A robot's wrist swings between two prongs. A reducer holds it on one side; this part is its pivot on the other, and a drive shaft runs through its centre. Distances are from the wrist's centre along the swing axis.
- Wrist body: 54 mm bore, seat at 27 in a recess 71 across, six M3 threads on a 61 circle.
- Prong: ball bearing 30 × 42 × 7, from 46 to 53. It must float along the axis, as the reducer locates the wrist.
- Drive shaft: two ball bearings 10 × 19 × 5, at 25 to 30 and 48 to 53. Both must run true to the pivot.
- The prong's inner face is at 37.5. The part enters from outside, through a 70 mm hole in the prong; a cap that carries the ball bearing then fills the hole.
- Radial load up to 1.5 kN.
- Greased inside, 60 a year.

Every working surface is round and on one axis, so the part is turned from C45, with both inner bearing seats in line.

A 69 mm flange, 6 thick, passes through the prong's hole with 0.5 mm to spare all round and sits in the wrist's recess, and a short 53.96 mm pilot centres it. The flange ends at 33, which leaves 4.5 mm to the prong. Six M3 heads are sunk 3 mm into it.

The neck is 34 mm across, with a 16 mm bore between the two inner bearings whose shoulders it forms. At 1.5 kN, 17 mm from the flange, it bends with about 7 MPa. Stiffness and bearing sizes set the diameter, not strength.

The journal is 29.98 mm, so the prong bearing's inner ring slides on it. Its shoulder lies at 45, 1 mm short of the ring. That is the float asked for. At the outer end 5.5 mm of steel remains between the 30 and 19 mm seats.

CAD program (CadQuery, mm):

```python
"""Trunnion."""

import cadquery as cq

CLEAR = {3: 3.4, 4: 4.5, 5: 5.5, 6: 6.6, 8: 9, 10: 11, 12: 13.5, 16: 18, 20: 22}
SLIP, TIGHT = 0.04, 0.012  # a pilot is under its seat by this; a bearing's ring or a dowel is over it
EASY, FLOAT = 0.02, 1  # the loose ring of a floating bearing has this play on its seat, and along it

MITRE_BACK = 25
CHAMBER = 54
TRUNNION_SEAT, TRUNNION_FLANGE, TRUNNION_END, TRUNNION_PCD = 27, 6, 53, 61
CROSS_BEARING = (10, 19, 5)
PRONG_BEARING = (30, 42, 7)
CROSS_SEAT = (CROSS_BEARING[1] - TIGHT) / 2
PRONG_JOURNAL = (PRONG_BEARING[0] - EASY) / 2
TRUNNION_PILOT = (CHAMBER - SLIP) / 2
PRONG_SHOULDER = TRUNNION_END - PRONG_BEARING[2] - FLOAT
TRUNNION_PROFILE = [
    (CROSS_SEAT, TRUNNION_SEAT - 2),
    (TRUNNION_PILOT, TRUNNION_SEAT - 2),
    (TRUNNION_PILOT, TRUNNION_SEAT),
    (34.5, TRUNNION_SEAT),
    (34.5, TRUNNION_SEAT + TRUNNION_FLANGE),
    (17, TRUNNION_SEAT + TRUNNION_FLANGE),
    (17, PRONG_SHOULDER),
    (PRONG_JOURNAL, PRONG_SHOULDER),
    (PRONG_JOURNAL, TRUNNION_END),
    (CROSS_SEAT, TRUNNION_END),
    (CROSS_SEAT, TRUNNION_END - CROSS_BEARING[2]),
    (8, TRUNNION_END - CROSS_BEARING[2]),
    (8, MITRE_BACK + CROSS_BEARING[2]),
    (CROSS_SEAT, MITRE_BACK + CROSS_BEARING[2]),
]
EDGE_BREAK = 0.4

body = cq.Workplane("XZ").polyline(TRUNNION_PROFILE).close().revolve(360, (0, 0), (0, 1))

# a chamfer on each square outside corner: both ends, the flange's rim, the bore and the prong's shoulder
body = (
    body.edges("<Z or >Z").chamfer(EDGE_BREAK)
    .edges(cq.selectors.RadiusNthSelector(-1)).chamfer(EDGE_BREAK)
    .edges(cq.selectors.RadiusNthSelector(0)).chamfer(EDGE_BREAK)
    .edges("%CIRCLE")
    .filter(lambda e: abs(e.radius() - 17) < 1e-3 and abs(e.Center().z - PRONG_SHOULDER) < 1e-3)
    .chamfer(EDGE_BREAK)
)

# counterbored screw holes in the flange
result = (
    body.copyWorkplane(cq.Workplane("XY", origin=(0, 0, TRUNNION_SEAT + TRUNNION_FLANGE)))
    .polarArray(TRUNNION_PCD / 2, 30, 360, 6)
    .cboreHole(CLEAR[3], 6, 3, TRUNNION_FLANGE)
)
```
